Driven by a hand crank through bevel gears, this upright screw lifts the 165 kg head of a drilling machine by 392 mm and must hold it when the crank is let go; 300 are needed a year. Measured down from the column's top, the head's bronze nut, Tr26 x 5 and 50 mm long, has its middle between 200 and 592 mm, a bevel wheel with a 17 mm bore and a 5 mm key sits at 693 to 717, and a 17 mm bush at 717 to 737; at the top, another 17 mm bush lies between two thrust bearings 51103, whose outer faces are 23 mm below and 17 mm above the column's top. The screw enters from above through a 40 mm hole and then the nut, and bears 1.6 kN of pull, or 3.4 kN upward if the unclamped head drills with 5 kN.

Letting go of the crank must not drop the head. One start of 5 mm on a mean diameter of 23.5 mm climbs at 3.9 degrees, well under the 8.5 degrees at which a friction of 0.15 lets go.

The screw hangs from its top end, so the head's weight pulls it straight. A 26 mm shoulder stands under the lower thrust bearing, and an M17 x 1 thread above the upper one takes lock nuts, which holds it in both directions. The smallest section, a 15.4 mm undercut below that thread, sees 1,600 / 186 = 9 MPa. Pushed upward, the 569 mm below the shoulder would buckle only at about π² x 210,000 x 7,850 / 569² = 50 kN.

The nut sweeps 442 mm, and the thread is 472 mm long, 15 more at each end. Below it the shaft is 20 mm and then 17 mm thick, so it passes through the nut. It is turned from C45.

The part in build123d (millimetres):

```python
"""Lift screw. z counts up from the floor; the column's top, from which the brief measures down, is at 1623."""

from build123d import *

RUN = 0.04  # comes off a shaft that turns or slides in its bore
PUSH = 0.02  # comes off a shaft that is pushed into its hub, and off a key's seat
KEYS = {4: (4, 2.5, 1.8), 5: (5, 3, 2.3), 6: (6, 3.5, 2.8), 8: (7, 4, 3.3)}  # DIN 6885 width: height, depth in shaft, in hub
EDGE = 0.4  # broken edges of turned pieces
RELIEF = {6: 4.4, 8: 6, 10: 7.7, 17: 15.4}  # DIN 76 thread undercuts
COLUMN_TOP = 1623
LIFT_D = 26
LIFT_LEAD = 5
LIFT_PLATE = 16
LIFT_SPIGOT = 22
BEVEL_WHEEL_BACK = 40
CRANK_Z = 946
LIFT_THREAD, LIFT_JOURNAL = (CRANK_Z + 45, COLUMN_TOP - 160), (COLUMN_TOP - LIFT_SPIGOT - 1, COLUMN_TOP + LIFT_PLATE + 1)
ADD = Mode.ADD
CUT = Mode.SUBTRACT
UP = (0, 0, 1)
REAR = (1, 0, 0)


def frame(origin, z=UP, x=None):
    return Location(Plane(origin, x_dir=x, z_dir=z))


def sketch(outline, radius=0):
    """A face from its corners; a third number on a corner is its own radius."""
    with BuildSketch() as section:
        Polygon(*(p[:2] for p in outline), align=None)
        for u, v, r in ((*p, radius)[:3] for p in outline):
            if r:
                fillet(section.vertices().sort_by_distance((u, v, 0))[0], r)
    return section.sketch


def turned(profile, mode=ADD):
    """Revolves (radius, z) corners about z; a third number rounds the corner."""
    add(revolve(Plane.XZ * sketch(profile), Axis.Z, mode=Mode.PRIVATE), mode=mode)


def stepped(start, *steps, mode=ADD, ends=(EDGE, EDGE)):
    """A shaft with chamfered ends, or a bore, from (diameter, where it ends) steps."""
    profile, z = [], start
    for diameter, end in steps:
        profile += [(diameter / 2, z), (diameter / 2, end)]
        z = end
    if mode == ADD:
        (first, _), (last, _), (near, far) = profile[0], profile[-1], ends
        profile = [(first - near, start), (first, start + near), *profile[1:-1], (last, z - far), (last - far, z)]
    turned([(0, start), *profile, (0, z)], mode)


def key_seat(diameter, width, length, middle, angle=0):
    with BuildSketch() as slot:
        SlotOverall(length, width - PUSH)
    add(key_place(diameter, width, middle, angle) * extrude(slot.sketch, KEYS[width][0], mode=Mode.PRIVATE), mode=CUT)


def key_place(diameter, width, middle, angle=0):
    return Rot(0, 0, angle) * frame((diameter / 2 - KEYS[width][1], 0, middle), REAR, UP)


shoulder, seat = LIFT_JOURNAL
with BuildPart() as screw:
    stepped(CRANK_Z - BEVEL_WHEEL_BACK - 24, (17 - RUN, CRANK_Z - 15.5), (20, LIFT_THREAD[0]), (LIFT_D, LIFT_THREAD[1]), (20, LIFT_THREAD[1] + 2 * LIFT_LEAD),
            (LIFT_D, shoulder), (17 - RUN, seat - 2), (RELIEF[17], seat), (17 - RUN, seat + 13), ends=(1, 0.8))
    key_seat(17, 5, 20, CRANK_Z - BEVEL_WHEEL_BACK + 12)

result = screw.part
```
